- Hand lever that sweeps a dressing diamond across a grinding wheel.
- It swings against a flat wall on a shoulder screw: 10 mm diameter, 12 mm from wall to head.
- It drives an 8 mm pin that stands 12 mm out of the wall. The pin moves in a straight line 30 mm above the pivot, from 9 to 45 mm to one side of it.
- A stem with an M8 end, 10 mm long, screws into the lever's tip, pointing away from the pivot. From its shoulder to the centre of the ball knob is 52 mm; the knob should be about 130 mm from the pivot.
- Hand force up to 50 N.
- Oily, with some grit.
- Quantity: 300 a year.

The pin runs straight while the lever swings, so its distance from the pivot changes from 31.3 to 54.1 mm. A round hole would jam. The lever has a slot 8.1 mm wide and 34 mm long, in which the pin's centre can move from 29.5 to 55.5 mm.

The body is a flat bar 20 mm wide and 11.6 mm thick, which leaves 0.4 mm of side play under the shoulder screw's head. Its tip is 76 mm from the pivot, so the knob comes to 128 mm. The hole for the stem is 14 mm deep and stops 2.5 mm short of the slot.

With 50 N on the knob and the pin at its nearest, the bending moment there is 50 x 97 = 4850 N mm. The slotted section has about 720 mm³, so the stress is 7 MPa. Wear matters more than strength, hence C45.

It is milled from flat bar, with 4 mm corner radii for the hand, and chromed against rust.

The part in CadQuery (millimetres):

```python
"""Dresser lever."""

import cadquery as cq

result = (
    cq.Workplane("XY", origin=(0, 32.5, 0.2))
    .box(20, 87, 11.6, centered=(True, True, False))
    .edges("|Z")
    .fillet(4)
    .faces(">Z")
    .workplane(origin=(0, 0, 0))
    .hole(10)
    .faces(">Z")
    .workplane(origin=(0, 42.5, 0))
    .slot2D(34, 8.1, 90)
    .cutThruAll()
    .cut(cq.Workplane("XZ", origin=(0, 76, 6)).circle(8 / 2).extrude(76 - 62))
)
```
